A helium compressor cabinet of up to 36 kg rolls on four castors, each on an M8 stem through its 2 mm mild steel floor, and we need a piece on top of the floor at every stem to stop the sheet flexing there. The wheels touch the ground 18 mm to the side of their stems, and on an uneven floor two castors may carry everything. The stem rises 15 mm above the floor's underside and must still fill a lock nut 13 mm across flats and 9.2 mm high, while the nearest bend in the floor starts 14.8 mm from the stem's axis; we use 1,200 a year.

The floor has to resist tilting more than weight. Two castors sharing 36 kg carry 177 N each, and 18 mm of offset makes that 3.2 N·m at the stem.

I use a flat 32 × 28 mm plate of 3 mm DC01, laser-cut and welded to the floor before coating. Even unbonded, it is (3/2)³ = 3.4 times as stiff in bending as the same width of floor. If it took the whole moment alone, half on each side of the hole, the narrowest section would see 1,590/(19 × 3²/6) = 56 MPa, which mild steel bears.

The stem sets the thickness: 2 + 3 + 9.2 = 14.2 mm, so 0.8 mm of thread shows above the nut. A 4 mm plate would leave the nut's locking ring partly empty. The 28 mm width runs toward the bend and stops 0.8 mm short of it. The 9 mm hole gives the stem 1 mm of play.

The model, in build123d:

```python
"""Castor pad."""

from build123d import *

CLEAR_M8 = 9
DOUBLER, DOUBLER_T = (32, 28), 3              # pads over the castors


def turned(profile, flats=None, sides=6):
    """A profile of (diameter, z) revolved, from round bar or from bar with flats."""
    with BuildPart() as part:
        with BuildSketch(Plane.XZ):
            Polygon(*[(d / 2, z) for d, z in profile], align=None)
        revolve(axis=Axis.Z)
        if flats:
            with BuildSketch():
                RegularPolygon(flats / 2, sides, major_radius=False, rotation=45 * (sides == 4))
            extrude(amount=60, both=True, mode=Mode.INTERSECT)
    return part.part


def rod(d, z0, z1, bore=0):
    return turned([(bore, z0), (d, z0), (d, z1), (bore, z1)])


def slab(size, z0, z1, radius=0):
    with BuildPart() as part:
        with BuildSketch(Plane.XY.offset(z0)):
            RectangleRounded(*size, radius) if radius else Rectangle(*size)
        extrude(amount=z1 - z0)
    return part.part


with BuildPart() as pad:
    add(slab(DOUBLER, 0, DOUBLER_T, 3))
    add(rod(CLEAR_M8, 0, DOUBLER_T), mode=Mode.SUBTRACT)

result = pad.part
```
